Behind the nose of a cleaning robot's bumper sits an infrared unit that finds the charging dock and obstacles. It needs a window that keeps out dust and lets its light through, while hiding the unit from view.

- The bumper's wall is 2.4 mm thick. Its outer face has a radius of 174.6 mm about the robot's upright axis.
- The hole is an oval of 45.2 × 17.2 mm, long way across.
- The unit has three round eyes of 4.6 mm diameter, on the centreline and 14 mm to each side. Their tips lie in one flat plane, 3.7 mm behind the foremost line of the bumper's outer face.
- The unit's housing, an oval of 47 × 19 mm, is bonded to the window's back, 4.4 mm behind that outer face.
- The bumper rubs along furniture and takes knocks all day. The window must not scratch or be pushed in.
- Yearly need: 100,000.

PC takes knocks, and a grade dyed black still passes infrared. A polished injection mould, parted through the flange, gives clear faces.

The window is a plug with a flange behind it. The plug, 45 × 17 mm, fills the hole with 0.1 mm clearance all round. Its face follows the bumper's curve but lies 0.8 mm below it, so walls and upright legs rub the bumper and not the window. A level rail or shelf edge that is lower than the hole can still reach it: the bumper curves back 1.5 mm by the hole's ends, so the middle of the window stands 0.7 mm ahead of them. Bare PC would scratch there, so the front face gets a clear hard coat, about 0.01 mm thick, of the kind that protects the PC lenses of car headlamps. It lets infrared through. It is sprayed on and cured with ultraviolet light while a mask covers the flange, so that the glue there bonds to bare PC.

The flange, 49 × 21 mm and 2 mm thick, bears on the inside of the wall. A knock from outside would have to push it off its glue, so it laps the hole by 1.9 mm all round to give the glue width. Its back is the seat for the infrared unit.

A pocket of 41.8 × 13.8 mm in the back thins the optical area to an even 2 mm. It also leaves 0.9 mm in front of the middle eye. The pane curves back toward the sides, so only 0.1 mm remains at the far edges of the outer two.

CAD program (CadQuery, mm):

```python
"""Front window."""

import math
import cadquery as cq

WALL, THIN, DRAFT = 2.4, 2.0, 0.6
BODY_R = 175
TOP = 80
SHELL_FOOT = 17
FRONT_WINDOW, FRONT_WINDOW_Z = (45, 17), 55
WINDOW_SINK = 0.8
WINDOW_LAP, WINDOW_FLANGE = 2, 2


def lean(height):
    """What the draft takes off a wall over that height."""
    return height * math.tan(math.radians(DRAFT))


def skin(z):
    """The body's radius at that height."""
    return BODY_R - lean(z - SHELL_FOOT)


def shell_slice(size, grow, z, outer, inner):
    """What an oval cuts from a layer of the side wall, with z pointing out of the body."""
    w, h = size
    layer = (
        cq.Workplane("XY")
        .polyline([
            (skin(0) - outer, -z),
            (skin(TOP) - outer, TOP - z),
            (skin(TOP) - inner, TOP - z),
            (skin(0) - inner, -z),
        ])
        .close()
        .revolve(360, (0, 0, 0), (0, 1, 0))
    )
    oval = (
        cq.Workplane("XY")
        .workplane(offset=BODY_R - 12)
        .slot2D(w + 2 * grow, h + 2 * grow)
        .extrude(13)
    )
    return layer.intersect(oval)


size = FRONT_WINDOW
z = FRONT_WINDOW_Z

result = (
    shell_slice(size, 0, z, WINDOW_SINK, WALL)  # its front face is hard-coated, the flange is not
    .union(shell_slice(size, WINDOW_LAP, z, WALL, WALL + WINDOW_FLANGE))
    .cut(shell_slice(size, -1.6, z, WINDOW_SINK + THIN, 6))
)
```
